Keep rain and grit out of the USB socket in the side of the splicer's monitor. The cover has to open with a fingernail and must not get lost. 1,200 a year.

The opening is 18 mm long and 4.3 high in a 2.2 thick wall. The socket's mouth is in the middle, 1 behind the wall's outer face, and its surround reaches 5.4 to each side. Behind the wall, a circuit board leaves only the lowest 2.8 of the height free, for some 14 mm inward. At the upper end of the opening, the wall has a scoop 1.2 deep for the nail. The monitor's two halves part along the opening, so the piece can be laid in before they are closed.

A separate plug would get lost, and a hinge is too much for so small a door. One piece of EPDM rubber can do it all, moulded flat with every feature open to the draw.

The panel is 18.3 x 4.6 and 1.2 thick. The opening squeezes it by 0.15 at each edge, since water would creep through any play. It rests against the socket's mouth and stands 0.2 proud of the wall. The monitor is closed over the tether alone and the panel pressed in afterwards, or the two halves could pinch it.

At 1.2 thick, the panel reaches 1.0 into the wall and the scoop 1.2, so its upper end would have no wall beside it: next to the catch, a gap of 0.2 x 1.8 would lead from the scoop into the monitor. The last 1.75 at that end is therefore 2.4 thick over the full height, and plugs the 1.0 of wall left behind the scoop. It ends flush with the wall's inner face, so it stays clear of the circuit board.

At the upper end a lip reaches 0.95 over the scoop, so a nail gets under it. Behind it, a small catch hooks 0.5 behind the wall and bends as the flap is pulled.

At the other end, a 1.2 thick tether runs inward to a head that juts out 4 sideways. The head stays behind the wall and lets the flap come out by 7. Catch and tether are only 2.45 high, so they pass under the circuit board, and both lie outside the socket's surround.

The part in CadQuery (millimetres):

```python
"""Port flap, as it lies in the monitor.

x runs inward, and the wall's outer face is at -59.5. y runs up along the opening from its middle.
z runs along the opening's height, from -2.8 to 1.5; the monitor's halves part at 0.
"""

import cadquery as cq

WALL = 2.2
SCREEN_X = 59.5
BACK_Z = -5
PORT_X = 1 - SCREEN_X
PORT_L = 18

FLAP_FOOT = BACK_Z + WALL + 0.05
SQUEEZE = 0.15  # of the panel, at each edge of the opening

end, face, wall = PORT_L / 2 - 0.1, -SCREEN_X - 0.2, WALL - SCREEN_X
tall, low = 1.45 - FLAP_FOOT, -0.3 - FLAP_FOOT
edge, foot = PORT_L / 2 + SQUEEZE, BACK_Z + WALL - SQUEEZE
high = 1.5 + SQUEEZE - foot

flap = (
    cq.Workplane("XY", origin=(0, 0, foot))
    .moveTo(face, -edge)
    .rect(PORT_X - face, 2 * edge, centered=False)
    .extrude(high)
    # its upper end plugs the wall behind the scoop
    .moveTo(PORT_X, end - 1.5)
    .rect(wall - PORT_X, edge - end + 1.5, centered=False)
    .extrude(high)
    # the rest has play in the opening's height
    .copyWorkplane(cq.Workplane("XY", origin=(0, 0, FLAP_FOOT)))
    # its lip stands over the scoop
    .polyline([(face, end - 2.5), (face - 0.4, end - 1.5), (face - 0.4, edge + 0.8), (face + 0.5, edge + 0.8), (face + 0.5, edge)])
    .close()
    .extrude(tall)
    # catch
    .polyline([(PORT_X, end - 1.5), (wall + 1.5, end - 1.5), (wall + 1.5, end - 0.3), (wall + 0.1, end + 0.6), (wall + 0.1, edge), (PORT_X, edge)])
    .close()
    .extrude(low)
    # a tether, whose head stays behind the wall
    .moveTo(PORT_X, -end)
    .rect(wall + 9 - PORT_X, 1.2, centered=False)
    .extrude(low)
    .moveTo(wall + 7, -end - 4)
    .rect(2, 4, centered=False)
    .extrude(low)
)

result = flap
```
